- Job: the outer tube of a conveyor drum that has its motor and gears inside. This one is cut open for display and turned by hand; uncut, it drives a belt.
- Datum: middle of the drum, x toward the motor end.
- Outside: 400 mm diameter at the ends, crowned to centre a 650 mm belt. An 8 mm rubber sheet is bonded on.
- Inside, at each end: a welded ring 383.95 in diameter, from 303 to 330 mm out, then an end housing 383.7 in diameter, from 330 to 352, sealed by an O-ring of 5.7 cord.
- A gear inside reaches a radius of 184 and needs 5 mm of air.
- To be seen from the front: gears from x = -200, and a motor whose housing is open from top to front and ends at x = 268. The end housing's rim should show too.
- Uncut load: 50 kN from the belt, 1,420 N m.
- 600 a year.

The shell is S355 tube, bored and turned, because both ring seats and the crown must run true to one axis. The bore is 384, which fits rings and housings and leaves 8 mm over the gear. Tapers 4 mm long at both ends lead the O-rings in.

The outside is 404 over the middle 240 mm and falls to 400 at the ends, so the wall is 10 down to 8 mm. At 730 long, 40 mm stays free beside the belt. As a beam the uncut tube sees only about 4 MPa; local bending of the wall under the belt is to be tested.

The window runs from x = -245 to 269 and from 2 degrees behind the top to 6 below the front, so its edges frame the open quarter. A separate notch from x = 332 to the end shows the housing's rim. The 63 mm band between them stays whole and covers the welded ring.

The model, in build123d:

```python
"""Shell. Its z is the brief's x, from the middle of the drum toward the motor end; here x points to the top and y to the front."""

from build123d import *

SHELL_D, SHELL_BORE, SHELL_L, CROWN, CROWN_L = 400, 384, 730, 2, 240
WINDOW_X, WINDOW_FROM, WINDOW_ARC, NOTCH_X = (-245, 269), -2, 98, 332
CUT_ARC = 90  # the open quarter, from the top to the front
CUT = Mode.SUBTRACT


def outline(*corners, plane=Plane.XZ, zero=0):
    """A closed outline through (r, z) corners, with z counted from zero. A third number rounds the corner, or chamfers it if negative."""
    with BuildSketch(plane) as sketch:
        with BuildLine():
            Polyline(*[(c[0], c[1] - zero) for c in corners], close=True)
        make_face()
        for r, z, size in (c for c in corners if len(c) == 3):
            corner = sketch.vertices().sort_by_distance((r, z - zero, 0))[0]
            fillet(corner, size) if size > 0 else chamfer(corner, -size)
    return sketch.sketch


def sector(z0, z1, first=0, arc=CUT_ARC):
    """What a section cut takes away."""
    with BuildPart() as wedge:
        revolve(outline((0, z0), (SHELL_D, z0), (SHELL_D, z1), (0, z1)).rotate(Axis.Z, first), Axis.Z, arc)
    return wedge.part


def crowned(over=0):
    """The shell's crowned outside from end to end, raised by over."""
    r = SHELL_D / 2 + over
    return [(r, -SHELL_L / 2), (r + CROWN, -CROWN_L / 2), (r + CROWN, CROWN_L / 2), (r, SHELL_L / 2)]


def shell_bore():
    """From end to end, with lead-ins for the O-rings."""
    bore, end = SHELL_BORE / 2, SHELL_L / 2
    return [(bore + 1.5, -end), (bore, 4 - end), (bore, end - 4), (bore + 1.5, end)]


window, notch = sector(*WINDOW_X, WINDOW_FROM, WINDOW_ARC), sector(NOTCH_X, SHELL_L / 2, WINDOW_FROM, WINDOW_ARC)
with BuildPart() as shell:
    revolve(outline(*crowned(), *shell_bore()[::-1]), Axis.Z)
    add([window, notch], mode=CUT)

result = shell.part
```
